On each side of a drone, the spray tank rests on one of these parts, which hands its weight to the front and rear leg. Under the tank's ledge are two M4 inserts, 200 mm apart on a fore-and-aft line; take that line and its midpoint as datum. The inserts' flanges stand 2 mm below the ledge, and a rubber strip, 12 mm wide, 2 mm thick and 184 mm long, fills the gap between them. Each leg has a clamp with a level lug and an M4 thread. These threads are 150 mm apart, on a line 17.3 mm further out. Tank, liquid, battery and pump weigh about 23 kg, and a hard landing triples that, which gives 170 N at each clamp. Spray and mud get here. 4,000 a year.

Four screws in one plane and a strip of rubber to support call for a plain flat bar. I saw it from 30 x 4 mm 6061-T6 stock, 224 mm long, and drill four 4.5 mm holes in a jig.

The width comes from the two lines of holes, 17.3 mm apart. With 30 mm there are 4.7 mm of metal outside the tank's holes and 3.5 mm outside the clamps' holes, and the rubber strip lies wholly on the bar.

If the tank's load comes in at the inserts, each end overhangs its clamp by 25 mm. The moment is 170 N x 0.025 m = 4.3 N m. Across a clamp's hole, 25.5 mm of width and 4 mm of thickness give 68 mm3, so the stress is 63 MPa, less than a quarter of the yield.

The bar is symmetrical from front to rear, so one piece serves both sides of the aircraft. It is tumbled and anodised.

The model, in CadQuery:

```python
"""Tank bar. The origin is the middle of its underside, 8 mm outside the line of the tank's inserts; x points outward and z up."""

import math
import cadquery as cq

CLEAR = {3: 3.4, 4: 4.5}
SKID_X = 323
PAD_D = 35
LEG_Y = 75
LEG_SPLAY = 20
TANK_LUG_SCREW = -21
BAR = (30, 224, 4)
BAR_X = 183
BAR_SCREW_Y = 100
TANK_ROUND = 8
TANK_PARTING = 333
INSERT_FLANGE = (13, 2)
LEDGE_Z, LEDGE_INSERT_X = TANK_PARTING - TANK_ROUND, 175


def tan(angle):
    return math.tan(math.radians(angle))


def leg_x(z):
    return SKID_X - (z - PAD_D / 2) * tan(LEG_SPLAY)


BAR_Z = LEDGE_Z - INSERT_FLANGE[1] - BAR[2]
BAR_HOLES = [(x - BAR_X, s * y) for x, y in ((LEDGE_INSERT_X, BAR_SCREW_Y), (leg_x(BAR_Z) + TANK_LUG_SCREW, LEG_Y)) for s in (1, -1)]

bar = (
    cq.Workplane("XY")
    .box(*BAR, centered=(True, True, False))
    .faces(">Z")
    .workplane(origin=(0, 0, 0))
    .pushPoints(BAR_HOLES)
    .hole(CLEAR[4])
)

result = bar
```
